Each battery tray in our driverless stacker runs out sideways on two telescopic rails. Design the upright support that carries one rail; we need 120 a year.

Take the face of the chassis spine as x 0 and the top of the floor plate as z 0. The support can join both. The rail is 770 long and 76 high, from x 8 to 778, with its axis at z 95. Its M6 screws are at x 53, 223, 563 and 733 on that axis.

A closed door begins at x 787, and there is 28 mm behind the rail's back. A loaded tray weighs 180 kg, shared by two rails. Fully out, its centre is 780 beyond the middle of the rail. Dry, indoors.

The worst moment is the tray fully out: 883 N per rail, 780 beyond its middle, or 689 N m. Over the four screws that puts 689,000 × 340 / 289,000 = 811 N on the outermost one, plus 221 N of direct load, about 1.0 kN.

A flat 6 mm plate of S355 on edge takes this easily in its own plane. It is 778 × 133, laser cut, and welded along the floor plate and up the spine. It needs no fold, and runs behind the rail's whole length so that the outer screw has metal to hold in.

The M6 threads are cut straight into the plate, because nuts behind it would be hard to reach once the chassis is welded.

Three windows of 190 × 45 take out weight below the screw line. They start 20 above the floor plate, which leaves a continuous strip for the weld.

The part in build123d (millimetres):

```python
"""Tray bearer. The origin is at the middle of the rail's length, on its axis: x 393 from the spine's face and z 95 above the floor plate. y 0 is halfway through the plate's thickness."""

import math
from build123d import *

def sin(degrees):
    return math.sin(math.radians(degrees))


def tan(degrees):
    return math.tan(math.radians(degrees))


CLEAR = 35
FLOOR_T = 8
BULK_T = 5
FLOOR_Z = CLEAR + FLOOR_T
SPINE_X = 110
TRAY_X = 508
SLIDE_Z = 138
SLIDE_L = 770
SLIDE_H = 76
SLIDE_FIXES = [(x, 0) for x in (-340, -170, 170, 340)]
BEARER_T = 6


def front(y):
    return Plane.XZ.offset(-y)


def outline(*corners):
    """A flat face through corners (u, v) or (u, v, radius), its normal along +z."""
    edges, points = [], [Vector(*c[:2]) for c in corners]
    ends = []
    for k, (corner, p) in enumerate(zip(corners, points)):
        if len(corner) < 3:
            ends.append((p, p))
            continue
        a, b = (points[k - 1] - p).normalized(), (points[(k + 1) % len(points)] - p).normalized()
        half = a.get_angle(b) / 2
        ends.append((p + a * (corner[2] / tan(half)), p + b * (corner[2] / tan(half))))
        edges.append(Edge.make_three_point_arc(ends[-1][0], p + (a + b).normalized() * (corner[2] / sin(half) - corner[2]), ends[-1][1]))
    edges += [Edge.make_line(a[1], b[0]) for a, b in zip(ends, ends[1:] + ends[:1]) if (a[1] - b[0]).length > 1e-6]
    face = Face(Wire(edges))
    return face if face.normal_at().Z > 0 else -face


def oblong(u0, u1, v0, v1, r=0):
    return outline(*[(u, v, r) if r else (u, v) for u, v in ((u0, v0), (u1, v0), (u1, v1), (u0, v1))])


def plate(face, t, plane=Plane.XY, mode=Mode.ADD):
    extrude(plane * face, t, dir=plane.z_dir, mode=mode)


def window(face, t, plane=Plane.XY):
    plate(face, t, plane, Mode.SUBTRACT)


def peg(d, z0, z1, spots=((0, 0),), plane=Plane.XY, mode=Mode.ADD):
    with Locations(*[plane.location * Pos(u, v, (z0 + z1) / 2) for u, v in spots]):
        Cylinder(d / 2, z1 - z0, mode=mode)


def holes(d, z0, z1, spots=((0, 0),), plane=Plane.XY):
    peg(d, z0, z1, spots, plane, Mode.SUBTRACT)


with BuildPart() as p:
    plate(oblong(SPINE_X + BULK_T - TRAY_X, SLIDE_L / 2, FLOOR_Z - SLIDE_Z, SLIDE_H / 2), BEARER_T, front(BEARER_T / 2))
    for x in (-250, 0, 250):
        window(oblong(x - 95, x + 95, FLOOR_Z - SLIDE_Z + 20, -30, 15), BEARER_T, front(BEARER_T / 2))
    holes(6, 0, BEARER_T, SLIDE_FIXES, front(BEARER_T / 2))

result = p.part
```
